One housing closes each end of a small air valve and holds its pilot piston, a hand button and an electric pilot valve. Datum: the valve body's end face on the spool's axis; z outward.

- Body: 18 mm wide; centring recess 16 mm, 2.2 mm deep; M2 screws at (-7.8, 6.4) and (13.6, -6.6); supply air at (9.7, -4.8).
- Pilot piston: lip seal for a 14 mm bore, stops at z = 6.2.
- Button: along x from -13, head 5 mm. Its rings need a 4 mm bore from x = 7 to 10.2 and a 3.5 mm bore from 10.8 to 12.2. A 1.5 mm cross pin holds it by its neck, which is 2.3 mm across from x = -11.4 to -7.7 at rest, and lets it travel 2.2 mm. Its spring goes in from x = 19, under a 5.2 mm cap.
- Pilot valve, on the outer face: inlet (15, 0), exhaust (9.6, 0), outlet (9.6, 3.4); two 1.7 mm tapping screws at (16, ±3.7).
- 10 bar, damp.
- 10,000 a year.

So many passages in so small a block suit moulding at 10,000 a year. Glass-filled PBT is stiff and takes tapping screws.

The housing is 13.5 mm long. The pilot bore ends at z = 6.2 and the button crosses at z = 10, which leaves 1.2 mm between them. A spigot 15.9 mm across centres the bore on the spool, and its mouth opens to 14.7 mm to lead the lip seal in.

Two slides form the button's bore from either side. Draft and parting would spoil the two sealing lands, so they keep 0.15 mm of stock and are reamed. The pin's hole and a slanting 1 mm feed to the piston are drilled.

A recess and channel on the inner face lead supply air across to the pilot valve's inlet. Pockets keep the walls even. At 10 bar the pilot bore and the whole recess push the housing off with about 200 N, or 100 N a screw.

The part in FreeCAD (millimetres):

```python
"""Pilot housing. The pilot valve's outlet runs straight to the pilot piston; its inlet and its exhaust open into the override's bore."""

import math
import FreeCAD as App
import Part
from FreeCAD import Vector

VALVE_W = 18
TOP_X = -11
PILOT_WAY = (9.7, -4.8)
END_SCREWS = [(-7.8, 6.4), (13.6, -6.6)]
PILOT_BORE = 14
PILOT_DEPTH = 6.2
HOUSING_LEN, HOUSING_X, MOULD_DRAFT, HOUSING_R = 13.5, 19, 0.5, 0.8
BUTTON_AT = 10
HEAD_ROOM_D = 5.4
PAD_H = 2
PAD_W = 11
PAD_LEN = 8
SCREW_WINDOW, REBATE = 2.4, (2, 0.4, 4)  # in the sides: each screw's head shows; a shallow step at the button's edge
NOSE_D, NOSE_LEN, NOSE_MOUTH_D = 15.9, 2, 14.7  # the spigot round the pilot bore, with a lead-in for the lip
PILOT_IN_X, PILOT_EXHAUST_X, PILOT_OUT = 15, 9.6, (9.6, 3.4)  # the pilot valve's three ports
PILOT_HOLE_D, PORT_RING_D, PORT_RING_H, PISTON_FEED_D, PISTON_FEED_ANGLE = 1.2, 2.9, 0.6, 1, 35
GASKET_W = 4.2
GASKET_WALL = 1
GASKET_RECESS = 1.1
CHANNEL_DEPTH = 5
SCREW_HOLE_D, SCREW_SEAT_D, SCREW_SEAT = 2.3, 4.2, 3.1
SOLENOID_SCREWS = [(16, -3.7), (16, 3.7)]
SOLENOID_PILOT_D = 1.4
SOLENOID_PILOT = 5.5
INNER_POCKETS = [(-8.9, -5.5, 2, 3.6, 11.5), (10.2, 6.3, 6, 2.4, 11.5), (16.2, 5.4, 2.8, 4.2, 6), (10.2, 2, 3, 3.2, 6),
                 (16.7, -4, 2, 2, 6)]  # x, y, length, width, depth
OUTER_POCKETS = [(1.2, -4.1, 14.4, 1.6, 5.8), (-0.2, 4.1, 8, 1.6, 5.8)]
BUTTON_TRAVEL = 2.2
BUTTON_HEAD = 1.6
VENT_LAND_D, VENT_LAND_START, VENT_LAND_END = 4, 7, 10.2
SUPPLY_LAND_D, SUPPLY_LAND_START, SUPPLY_LAND_END = 3.5, 10.8, 12.2
VENT_ROOM_D, SUPPLY_ROOM_D, RING_LEAD = 4.7, 4.2, 1
PIN_D = 1.5
PIN_LEN = 8
PIN_OFFSET = 2
CAP_D = 5.2
CAP_LEN = 2
BUTTON_X = TOP_X - PAD_H
BUTTON_NECK_TO = BUTTON_HEAD + BUTTON_TRAVEL + PIN_D
PIN_X = BUTTON_X + BUTTON_NECK_TO - PIN_D / 2


def turned(points):
    """A round piece, from the (diameter, z) corners of half its section."""
    corners = [Vector(d / 2, 0, z) for d, z in points]
    section = Part.Face(Part.makePolygon(corners + corners[:1]))
    return section.revolve(Vector(0, 0, 0), Vector(0, 0, 1), 360)


def hole(at, along, wall):
    """A round hole from a point along a direction, to be cut; wall lists its (diameter, depth) corners."""
    closed = [(0, wall[0][1]), *wall] + ([(0, wall[-1][1])] if wall[-1][0] else [])
    piece = turned(closed)
    piece.Placement = App.Placement(at, App.Rotation(Vector(0, 0, 1), along))
    return piece


def drilled(d, depth, point=True):
    return [(d, 0), (d, depth)] + [(0, depth + 0.3 * d)] * point


def drafted(d, depth, draft=MOULD_DRAFT):
    return [(d, 0), (d - 2 * depth * math.tan(math.radians(draft)), depth)]


def transfer_slot(width, z=0):
    """From the body's pilot drilling across to the solenoid's inlet."""
    a, b = Vector(*PILOT_WAY, z), Vector(PILOT_IN_X, 0, z)
    along = (b - a).normalize() * (width / 2)
    side = Vector(-along.y, along.x, 0)
    return Part.Wire([
        Part.LineSegment(a - side, b - side).toShape(),
        Part.Arc(b - side, b + along, b + side).toShape(),
        Part.LineSegment(b + side, a + side).toShape(),
        Part.Arc(a + side, a - along, a - side).toShape(),
    ])


REAM_STOCK = 0.15
BUTTON_CORE = [(HEAD_ROOM_D, BUTTON_X), (VENT_ROOM_D, VENT_LAND_START - RING_LEAD), (VENT_LAND_D - REAM_STOCK, VENT_LAND_START + 0.2),
               (VENT_LAND_D - REAM_STOCK, VENT_LAND_END), (SUPPLY_LAND_D - REAM_STOCK, SUPPLY_LAND_START + 0.2),
               (SUPPLY_LAND_D - REAM_STOCK, SUPPLY_LAND_END - 0.2)]
SPRING_CORE = [(SUPPLY_ROOM_D, SUPPLY_LAND_END + RING_LEAD), (SUPPLY_ROOM_D + 0.1, HOUSING_X - CAP_LEN),
               (CAP_D, HOUSING_X - CAP_LEN), (CAP_D, HOUSING_X)]
FEED_WAY = Vector(-math.sin(math.radians(PISTON_FEED_ANGLE)), 0, -math.cos(math.radians(PISTON_FEED_ANGLE)))
FEED_FROM = Vector(*PILOT_OUT, HOUSING_LEN - PORT_RING_H) - FEED_WAY * 0.4
FEED_LEN = (PILOT_DEPTH - 0.4 - FEED_FROM.z) / FEED_WAY.z
PILOT_PORTS = [(PILOT_IN_X, 0), (PILOT_EXHAUST_X, 0), PILOT_OUT]


def rounded_rectangle(x, y, length, width, r, z):
    arcs = []
    for i, (sx, sy) in enumerate(((1, 1), (-1, 1), (-1, -1), (1, -1))):
        centre = Vector(x + sx * (length / 2 - r), y + sy * (width / 2 - r), z)
        arcs.append(Part.makeCircle(r, centre, Vector(0, 0, 1), 90 * i, 90 * i + 90))
    edges = []
    for arc, following in zip(arcs, arcs[1:] + arcs[:1]):
        edges += [arc, Part.makeLine(arc.Vertexes[-1].Point, following.Vertexes[0].Point)]
    return Part.Wire(edges)


def drafted_block(x, y, length, width, r, z, height):
    """A block with rounded corners that narrows from z on; a negative height goes down."""
    lean = abs(height) * math.tan(math.radians(MOULD_DRAFT))
    return Part.makeLoft([
        rounded_rectangle(x, y, length, width, r, z),
        rounded_rectangle(x, y, length - 2 * lean, width - 2 * lean, r - lean, z + height),
    ], True, True)


def housing_outside():
    body = drafted_block((TOP_X + HOUSING_X) / 2, 0, HOUSING_X - TOP_X, VALVE_W, HOUSING_R, HOUSING_LEN, -HOUSING_LEN)
    pad = drafted_block(BUTTON_X + PAD_H, 0, 2 * PAD_H, PAD_W, HOUSING_R, HOUSING_LEN, -PAD_LEN)
    nose = Part.makeCylinder(NOSE_D / 2, NOSE_LEN, Vector(0, 0, -NOSE_LEN))
    return body.fuse(pad).fuse(nose).removeSplitter()


def pocket(x, y, length, width, depth, z=0):
    """Cores a moulding out, to keep its walls even."""
    return drafted_block(x, y, length, width, 0.6, z, depth)


def screw_seat(x, y):
    """A screw's counterbore, with a window to the nearer side."""
    floor = HOUSING_LEN - SCREW_SEAT
    (top_d, _), (floor_d, _) = drafted(SCREW_SEAT_D, SCREW_SEAT)
    seat = Part.makeCone(floor_d / 2, top_d / 2, SCREW_SEAT, Vector(0, 0, floor))
    seat.rotate(Vector(0, 0, 0), Vector(0, 0, 1), math.copysign(90, y))  # the cone's seam falls in the window
    seat.translate(Vector(x, y, 0))
    middle = y + math.copysign(SCREW_SEAT_D / 2, y)
    lean = SCREW_SEAT * math.tan(math.radians(3 * MOULD_DRAFT))
    sections = []
    for z, less in ((HOUSING_LEN, 0), (floor, lean)):
        a, b = SCREW_WINDOW / 2 - less, SCREW_SEAT_D / 2 - less
        corners = [Vector(x - a, middle - b, z), Vector(x + a, middle - b, z),
                   Vector(x + a, middle + b, z), Vector(x - a, middle + b, z)]
        sections.append(Part.makePolygon(corners + corners[:1]))
    window = Part.makeLoft(sections, True, True)
    return seat.fuse(window).removeSplitter()


def housing_moulding():
    """As moulded, before the override's lands are reamed, and the pin's hole and the piston's feed are drilled."""
    outer, inward, outward = HOUSING_LEN, Vector(0, 0, -1), Vector(0, 0, 1)
    cores = [hole(Vector(0, 0, 0), outward, [(NOSE_MOUTH_D, -NOSE_LEN), (PILOT_BORE, 1 - NOSE_LEN), (PILOT_BORE, PILOT_DEPTH)])]
    cores.append(Part.Face(transfer_slot(GASKET_W + 0.2)).extrude(Vector(0, 0, GASKET_RECESS)))
    channel = GASKET_W - 2 * GASKET_WALL - 0.2
    cores.append(Part.makeLoft([transfer_slot(channel), transfer_slot(channel - 0.1, CHANNEL_DEPTH)], True, True))
    for row in INNER_POCKETS:
        cores.append(pocket(*row))
    for x, y, length, width, depth in OUTER_POCKETS:
        cores.append(pocket(x, y, length, width, -depth, outer))
    length, depth, height = REBATE
    for side in (-1, 1):
        cores.append(pocket(TOP_X, side * VALVE_W / 2, 2 * length, 2 * depth + 0.5, height))
    cores.append(hole(Vector(0, 0, BUTTON_AT), Vector(1, 0, 0), BUTTON_CORE + SPRING_CORE))
    cores.append(hole(Vector(PILOT_IN_X, 0, 0), outward, drafted(PILOT_HOLE_D + 0.2, BUTTON_AT)))
    for x, y in PILOT_PORTS:
        cores.append(hole(Vector(x, y, outer), inward, drilled(PORT_RING_D, PORT_RING_H, point=False)))
    for x in (PILOT_IN_X, PILOT_EXHAUST_X):
        cores.append(hole(Vector(x, 0, outer), inward, drilled(PILOT_HOLE_D, outer - BUTTON_AT, point=False)))
    for x, y in END_SCREWS:
        cores.append(screw_seat(x, y))
        cores.append(hole(Vector(x, y, 0), outward, drafted(SCREW_HOLE_D + 0.1, outer - SCREW_SEAT)))
    for x, y in SOLENOID_SCREWS:
        cores.append(hole(Vector(x, y, outer), inward, drafted(SOLENOID_PILOT_D, SOLENOID_PILOT)))
    moulding = housing_outside()
    for core in cores:
        moulding = moulding.cut(core)
    return moulding


housing = housing_moulding()
for d, to in ((VENT_LAND_D, VENT_LAND_END), (SUPPLY_LAND_D, SUPPLY_LAND_END + RING_LEAD)):
    housing = housing.cut(hole(Vector(0, 0, BUTTON_AT), Vector(1, 0, 0), drilled(d, to, point=False)))
housing = housing.cut(hole(Vector(PIN_X, PIN_OFFSET, HOUSING_LEN), Vector(0, 0, -1), drilled(PIN_D, PIN_LEN + 0.2)))
housing = housing.cut(hole(FEED_FROM, FEED_WAY, drilled(PISTON_FEED_D, FEED_LEN)))

result = housing.removeSplitter()
Part.show(result)
```
